Inside a motor's hollow rotor, this part turns and drives a screw that can't turn. Positions are from its front end.

- Screw: stainless, 6.35 mm, root 4.75; two starts, right hand, pitch 2 and lead 4 mm; flanks 30° apart, ending 0.15 mm below the crest, where the ridge is 0.81 mm wide. It is wound in from the front, once the motor is closed.
- Sleeve: brass, bore 7 mm, widened to 8.6 over a length of 16 mm, with 0.4 mm ramps at both ends. Its wall has two rings of six 3 mm holes, at 2.5 and 13.5. Its outside is 12.2 mm; steel cores slide over it, so nothing may stand proud.
- Thrust: 140 N running, 90 N at 50 mm/s, 330 N at rest, both ways.
- Axial play: at most 0.1 mm.
- Greased once; up to 80 °C.
- 30,000 a year.

The widened room can't be reached by a finished nut, so the nut is moulded in place. Acetal is injected into the sleeve round a threaded mandrel, which is unscrewed afterwards. Acetal shrinks by about 2%, up to 0.3 mm over the nut's length, so the mandrel's thread must be larger and longer in its lead than the finished one modelled here. It slides well on stainless steel with a little grease.

The acetal fills the twelve holes as pegs, and these carry thrust and torque. One ring of six alone would bear 330 N at about 11 MPa. One peg in each ring ends 0.7 mm below the sleeve's surface. The gate sits on one of them, so its mark stays under the cores.

The thread clears the screw by 0.1 mm at the crest and 0.125 at the root, with 0.08 mm of axial play. About 7½ ridges engage, with some 68 mm² of flank. That gives 4.8 MPa at 330 N. At 90 N and 50 mm/s it is 1.3 MPa × 0.22 m/s = 0.29 MPa m/s.

A 0.9 mm cone at each end leads the screw in and blunts the thread's start.

The model, in build123d:

```python
"""Nut."""

from math import radians, tan
from build123d import *

ABUTMENT_D = 12
COLLAR_D = 13.2
SLEEVE_BORE = 7
SEAT_LEAD_IN = 0.1
SLEEVE_D = ABUTMENT_D + 2 * SEAT_LEAD_IN  # the cores' seat
NUT_X, NUT_L, NUT_D, NUT_RAMP, NUT_MOUTH = 13.5, 16, 8.6, 0.4, 0.9
KEYS, KEY_D, KEY_PITCH = 6, 3, 11
KEY_RINGS = [(NUT_L + side * KEY_PITCH) / 2 for side in (-1, 1)]
GATE_SINK = 0.7  # the gate's peg and its mate in the other ring end short, so the vestige stays under the cores' seat
SCREW_D = 6.35
PITCH, STARTS, FLANK, CREST = 2, 2, 15, 0.73
LEAD = PITCH * STARTS
SCREW_X = -77.5  # the front end of the screw's thread; like NUT_X it counts from the motor's mounting face, and only sets the thread's phase
BACKLASH, TIP_CLEARANCE, NUT_BORE = 0.08, 0.1, 5
NUT_THREAD_D = SCREW_D + 2 * TIP_CLEARANCE
NUT_PHASE = (SCREW_X + PITCH / 2 - NUT_X) % PITCH


def slope(angle):
    return tan(radians(angle))


def section(points):
    """A half section (radius, z), to be revolved about z."""
    with BuildSketch(Plane.XZ) as sketch:
        Polygon(*points, align=None)
    return sketch.sketch


def flank_points(radii, width_at_crest, widens):
    """A groove's half width at each radius; it widens outward (1, in the screw) or inward (-1, in the nut)."""
    return [(r, width_at_crest / 2 + widens * (r - SCREW_D / 2) * slope(FLANK)) for r in radii]


def thread_turn(side, lead=LEAD):
    """One turn of a groove, from the points (radius, half width) along its side."""
    with BuildPart() as turn:
        with BuildLine() as helix:
            Helix(lead, lead, (side[0][0] + side[-1][0]) / 2)
        sweep(section([*[(r, -w) for r, w in side], *reversed(side)]), helix.line, is_frenet=True)
    return turn.part


def thread_places(phase, length):
    """Both starts, turn by turn, from before a piece to past its end."""
    return [(0, 0, phase + k * PITCH) for k in range(-STARTS - 1, int(length / PITCH) + 2)]


NUT_SEAT = [(NUT_D / 2 - NUT_RAMP, 0), (NUT_D / 2, NUT_RAMP), (NUT_D / 2, NUT_L - NUT_RAMP), (NUT_D / 2 - NUT_RAMP, NUT_L)]


def cross_pins():
    """The sleeve's cross holes and the nut's pegs, placed from the nut's front end."""
    with BuildPart() as pins:
        with Locations(*[(0, 0, z) for z in KEY_RINGS]), PolarLocations((COLLAR_D + SLEEVE_BORE) / 4, KEYS):
            Cylinder(KEY_D / 2, (COLLAR_D - SLEEVE_BORE) / 2, rotation=(0, 90, 0))
    return pins.part


def nut_mouth(stretch=0):
    """The lead-in for the screw at the nut's front end; it also blunts the thread's start. In the mould it moves out with the thread."""
    with BuildPart() as mouth, Locations((0, 0, -stretch * NUT_L / 2)):
        Cone(NUT_THREAD_D / 2 + TIP_CLEARANCE, NUT_BORE / 2 - TIP_CLEARANCE, NUT_MOUTH, align=(Align.CENTER, Align.CENTER, Align.MIN))
    return mouth.part


# The mandrel's allowances for shrinkage, on the thread's radius and as a share of its lead; the finished nut has none
grow = 0
stretch = 0

with BuildPart() as nut:
    revolve(section([(0, 0), *NUT_SEAT, (0, NUT_L)]), Axis.Z)
    add(cross_pins())
    Cylinder(SLEEVE_D / 2, NUT_L, align=(Align.CENTER, Align.CENTER, Align.MIN), mode=Mode.INTERSECT)
    split(bisect_by=Plane.YZ.offset(SLEEVE_D / 2 - GATE_SINK), keep=Keep.BOTTOM)
    Hole(NUT_BORE / 2 + grow)
    with Locations(Plane.XY, Plane.XY.offset(NUT_L).reverse()):
        add(nut_mouth(stretch), mode=Mode.SUBTRACT)
    groove = thread_turn(flank_points((NUT_BORE / 2 - 2 * TIP_CLEARANCE, NUT_THREAD_D / 2 + grow), CREST + BACKLASH + 2 * grow * slope(FLANK), -1),
                         LEAD * (1 + stretch))
    with Locations(*[(x, y, z + (z - NUT_L / 2) * stretch) for x, y, z in thread_places(NUT_PHASE, NUT_L)]):
        add(groove, mode=Mode.SUBTRACT)

result = nut.part
```
